One pin design is wanted for two joints of a mould carrier.

Joint A, a latch hook: two 10 mm ears, 25 mm apart, with 20 mm reamed holes. Between them turns a 20 mm thick hook with composite bushes of 20 mm bore, 20 mm of bearing length within the hook. The load is 5.6 kN across the pin, and 8.4 kN at the relief valve's setting.

Joint B, a cylinder's rod end: a fork 46 mm wide over its cheeks, with a 24 mm slot, round a 20 mm lug with a 20 mm bore composite bush. The load is 3.0 kN, reversing.

Both joints swing 40,000 times a year and get no grease. The pin must stay put and come out with hand tools. Foam and release agent reach it. Each carrier has one of each joint: 240 pins a year.

Dry composite bushes last only on a hard, smooth shaft, so the pin is 42CrMo4, turned, hardened, ground and chromed. Its diameter is 19.95 mm, which leaves 0.05 mm in the reamed holes.

Joint A governs the strength. With the ears' middles 35 mm apart, 5.6 kN bends the pin with 35 N m, or 45 MPa, and shears it with 9 MPa. The bushes see 5,600 / (20 x 20) = 14 MPa.

Circlips at both ends hold it, and either one can be taken off to drive the pin out. The grooves, 19 mm in diameter and 1.3 mm wide, leave 47 mm between them. That gives 2 mm of end float over the ears and 1 mm over the fork, so one length, 54.6 mm, serves both. Chamfers of 0.5 mm lead it into the bushes.

The part in FreeCAD (millimetres):

```python
"""Pivot pin."""

import FreeCAD as App
import Part
from FreeCAD import Vector

SIDES = (-1, 1)  # the pin's two ends
LEAD = 0.5  # lead-in chamfer of bores and pins
EAR_T = 10
EAR_GAPS = (25, 28)
PIN_PLAY = 0.05
PIN_END = 2.5
EAR_FLOAT = 2
CLIP_20 = dict(d=20, groove=19, slot=1.3)
PIVOT_PIN = dict(clip=CLIP_20, grip=EAR_GAPS[0] + 2 * EAR_T + EAR_FLOAT)


def pin_half(pin):
    return pin["grip"] / 2 + pin["clip"]["slot"] + PIN_END


pin = PIVOT_PIN
clip = pin["clip"]

d, half = clip["d"] - PIN_PLAY, pin_half(pin)
shaft = Part.makeCylinder(d / 2, 2 * half, Vector(0, 0, -half))
shaft = shaft.makeChamfer(LEAD, [e for e in shaft.Edges if isinstance(e.Curve, Part.Circle)])

for s in SIDES:
    base = Vector(0, 0, s * (pin["grip"] + clip["slot"]) / 2 - clip["slot"] / 2)
    ring = Part.makeCylinder(d, clip["slot"], base)
    ring = ring.cut(Part.makeCylinder(clip["groove"] / 2, clip["slot"], base))
    shaft = shaft.cut(ring)

result = shaft
Part.show(result)
```
